Four of these hold a servo motor together from end to end. Datum: the bolt's seat in the front bracket, lengths rearward.
- Front bracket, aluminium: 0 to 35.5, with a 5.5 mm hole. The seat lies at the bottom of a 9 mm counterbore, 6.5 below the face that bolts to the machine. Nothing may stand above that face.
- Steel stack: 35.5 to 150.5, give or take 0.25, with 5.5 mm holes.
- Rear bracket, aluminium: clear hole to 190.5, then M5 x 0.8 thread to 202.5, where it opens into a notch.
- Load: 5 kN of clamping from each bolt. Together they hold 18 N m of motor torque by friction.
- It goes in, and is tightened, from the front only.
- Surroundings: coolant mist, up to about 90 C.
- Need: 40,000 a year.

Only the counterbore is open to the fitter, so the bolt needs a socket head. The ISO 4762 shape for M5 is 8.5 mm across and 5 mm high; it fits the 9 mm hole and ends 1.5 mm below the machine face.

I make it 200 mm long. That engages 9.5 mm of the aluminium thread, nearly twice the diameter, and stops 2.5 mm before the notch. M5 cap screws aren't stocked at this length, so it is headed from 23MnB4 wire in two blows and the thread is rolled. The thread is 22 mm long and starts 12.5 mm before the tapped part, so it can't run out before the joint is tight.

At 5 kN the thread's 14.2 mm2 carries 350 MPa. Hardened to class 10.9, the bolt has 940 MPa before it yields. It is blackened against rust.

CAD program (CadQuery, mm):

```python
"""Tie bolt. Longer than any stock screw, so it is headed from wire; head and socket as ISO 4762.

The seat under the head is at z = 0 and the shank points down, so the brief's rearward lengths run along -Z.
"""

import math

import cadquery as cq

TIE_D = 5
TIE_L = 200


def socket_of(d):
    """The key and depth of an ISO 4762 head's socket."""
    return d - 1, 0.55 * d


def cap_screw_section(d, length):
    head, tip = 0.75 * d + 0.5, 0.12 * d
    return [(0, -length), (d / 2 - tip, -length), (d / 2, tip - length), (d / 2, 0), (head, 0), (head, 0.9 * d), (head - 0.08 * d, d), (0, d)]


d = TIE_D
length = TIE_L

key, depth = socket_of(d)
screw = (
    cq.Workplane("XZ")
    .polyline(cap_screw_section(d, length))
    .close()
    .revolve(360, (0, 0, 0), (0, 1, 0))
)
socket = (
    cq.Workplane("XY", origin=(0, 0, d))
    .polygon(6, key / math.cos(math.pi / 6))
    .extrude(-depth)
)

result = screw.cut(socket)
```
